A robot's mast stands between the two side plates of its winch, but the plates are further apart than the mast is wide, because a ratchet needs room beside it. Something solid has to fill that gap where the bolts clamp. Two winches, so two a year.

Datum: the drum's axis, seen from the side.
- The plates are 41.28 apart. The mast is 31.75 square and lies against the outer one.
- The mast covers −30.1 to 1.7 across and begins 30 up. The plates end 95 up.
- Four hollow dowels, 7.94 outside, pass through at −22.7 and −5.7 across, 46 and 83 up. They locate the mast and carry its load. Each starts at the inner plate's face and runs through the outer plate, which is 3.04 thick. It is 44.22 long, 0.1 less than packer, mast and outer plate together, so that the screws clamp these and not the dowel.
- The ratchet's pawl, when lifted, reaches 32 up at about 3 across.

Your part sees only the clamp of four #10 screws.

The gap is 41.28 − 31.75 = 9.53 mm, which is 3/8 inch plate as it comes. So I laser-cut a block from 6061 plate and leave its faces alone.

Rolled plate can be a few tenths of a millimetre off its nominal thickness, and the dowels have only 0.1 to spare. If the packer is thinner than that allows, the screws tighten on the dowels and the mast stays loose. So measure packer, mast and outer plate together first, and cut the dowels 0.1 shorter than what you find.

It is 40 mm wide, from −34 to 6, and overlaps the mast by about 4 mm on each side, so both of the mast's side walls bear on it when the screws are tightened. The top ends level with the plates at 95. The foot stops at 35, about 3 mm above the lifted pawl.

The dowels do the locating between plate and mast. The packer's four holes are therefore 8.3 mm, loose enough to take as cut, and a third set of close holes does not fight the other two. The corners are rounded by 3 and 5 mm.

CAD program (OpenSCAD, mm):

```openscad
// Winch packer. Between upright and inner plate: it sets the ratchet beside the mast, and leaves the mast's width to the drum.

$fn = 96;

IN = 25.4;
SIDES = [-1, 1];  // left, right
ROPE_D = 3;
DRUM_D = IN;
ROPE_R = (DRUM_D + ROPE_D) / 2;
PACKER_T = 9.53;  // 3/8 inch plate
PLATE_TOP = 95;
PACKER = [[-34, 35, 3], [6, 35, 3], [6, PLATE_TOP, 5], [-34, PLATE_TOP, 5]];  // its foot clears the lifted pawl
MAST_BOLTS = [for (z = [46, 83], way = SIDES) [way * 8.5 - ROPE_R, z]];
PACKER_HOLE = 8.3;

eps = 0.01;

// A closed outline round a rectangle's corners, each (x, y, corner radius).
module outline(points) {
    middle = (points[0] + points[2]) / 2;
    hull()
        for (p = points)
            translate([p.x + sign(middle.x - p.x) * p.z, p.y + sign(middle.y - p.y) * p.z])
                circle(r = p.z);
}

difference() {
    linear_extrude(PACKER_T)
        outline(PACKER);
    for (p = MAST_BOLTS)
        translate([p.x, p.y, -eps])
            cylinder(d = PACKER_HOLE, h = PACKER_T + 2 * eps);
}
```
